- Body of a hand valve between a vessel and a gas line.
- Datum: stem axis (level, x outward) crossing the port axis (upright, z).
- Below: lid top at z = -12, hole 9.6, 11.5 thick; the body is welded in from underneath.
- A 6.35 tube is welded into its top end; half of the bodies also take one in the bottom end.
- A twin stands back to back, port axes 19.2 apart.
- Outer face at x = 9.5: a bonnet foot of 18.5 diameter is welded on. A 15.4 x 0.8 ring must be welded in at least 1 mm below that face.
- A hardened cone, 44° half-angle, nose 3.2, shuts the passage with up to 2,040 N at 150 °C and lifts 1.5.
- Passages: at least the area of a 3 bore. Shut, the liquid must stay off the stem's side.
- 200 a year.

The closing force sizes the seat. A 4 mm orifice opens at 90° to 6.2, which gives 17.6 mm². Over the whole seat, 2,040 N makes 116 MPa, under the 130 that 316L bears at 150 °C. The cone is a degree sharper than the seat and first touches only the orifice's edge; that edge yields until enough of the seat bears, which lets the cone sink by 0.04 mm at most.

The body is milled from square bar to 19 x 19 x 22, just wide enough for the bonnet's foot and narrow enough for its twin. The seat, the 14.8 chamber and the ring's recess, 15.5 x 2 deep, are cut from one side, so the cone and its guide line up.

The lower 4 mm port runs under the seat, which keeps the liquid from the stem. A 3.2 hole, 5.7 above the stem axis, joins the chamber to the upper port. It is the tightest passage, at 8.0 mm².

A 12 mm pad stands the block 1 mm off the lid. The 9.5 foot is 14.5 long and passes 3 mm through. Both ends have 6.5 x 6 tube sockets.

The model, in OpenSCAD:

```openscad
// Valve body.

$fn = 96;

FLANGE_T = 12.7;
FLOOR_DEPTH = 1.2;
EDGE = 0.3;
SOCKET_D = 6.5;
SOCKET_DEPTH = 6;
BLOCK_W = 19;
BLOCK_H = 22;
BOSS_D = 9.5;
BOSS_L = 10;
BOSS_TIP_D = 7.2;
BOSS_CONE = 30;
BOSS_CONE_L = (BOSS_D - BOSS_TIP_D) / 2 / tan(BOSS_CONE);
PAD_D = 12;  // stands the block off the lid
PAD_H = 1;
FOOT_PROUD = 3;  // under the lid, to part the foot's weld from the dip tube's
FOOT_L = FLANGE_T - FLOOR_DEPTH + FOOT_PROUD;
RING_SEAT_D = 15.5;
RING_SEAT_DEPTH = 2;
CHAMBER_D = 14.8;
CHAMBER_DEPTH = 4.5;
ORIFICE_D = 4;
ORIFICE_DEPTH = 11.5;
SEAT_D = 6.2;  // a 90 degree seat, wide enough for a hand's full torque
PORT_D = 4;
CROSS_D = 3.2;
CROSS_Z = 5.7;

top = BLOCK_H / 2 + BOSS_L;
under = -BLOCK_H / 2 - PAD_H;
foot = under - FOOT_L;
eps = 0.01;

// A solid of revolution about z, from [diameter, z] corners.
module turned(outline) {
    rotate_extrude()
        polygon([for (p = outline) [p[0] / 2, p[1]]]);
}

module block() {
    hull() {
        cube([BLOCK_W, BLOCK_W - 2 * EDGE, BLOCK_H], center = true);
        cube([BLOCK_W - 2 * EDGE, BLOCK_W, BLOCK_H], center = true);
    }
}

// Puts the origin on the block's +x face, with z out of it and y up.
module on_face() {
    translate([BLOCK_W / 2, 0, 0])
        rotate([90, 0, 90])
            children();
}

difference() {
    union() {
        block();
        turned([[0, top], [BOSS_TIP_D, top], [BOSS_D, top - BOSS_CONE_L], [BOSS_D, 0], [PAD_D, 0], [PAD_D, under],
                [BOSS_D, under], [BOSS_D, foot], [0, foot]]);
    }

    // line port, down to the cross hole
    turned([[0, top + eps], [SOCKET_D, top + eps], [SOCKET_D, top - SOCKET_DEPTH], [PORT_D, top - SOCKET_DEPTH],
            [PORT_D, CROSS_Z - CROSS_D / 2], [0, CROSS_Z - CROSS_D / 2]]);

    // vessel port, up to the room under the seat
    turned([[0, foot - eps], [SOCKET_D, foot - eps], [SOCKET_D, foot + SOCKET_DEPTH], [PORT_D, foot + SOCKET_DEPTH],
            [PORT_D, 0], [0, 0]]);

    on_face() {
        // ring seat, chamber, valve seat and orifice
        turned([[0, eps], [RING_SEAT_D, eps], [RING_SEAT_D, -RING_SEAT_DEPTH], [CHAMBER_D, -RING_SEAT_DEPTH],
                [CHAMBER_D, -CHAMBER_DEPTH], [SEAT_D, -CHAMBER_DEPTH],
                [ORIFICE_D, -CHAMBER_DEPTH - (SEAT_D - ORIFICE_D) / 2],
                [ORIFICE_D, -ORIFICE_DEPTH], [0, -ORIFICE_DEPTH]]);

        // cross hole, from the chamber to the line port
        translate([0, CROSS_Z, -BLOCK_W / 2])
            cylinder(d = CROSS_D, h = BLOCK_W / 2 + eps);
    }
}
```
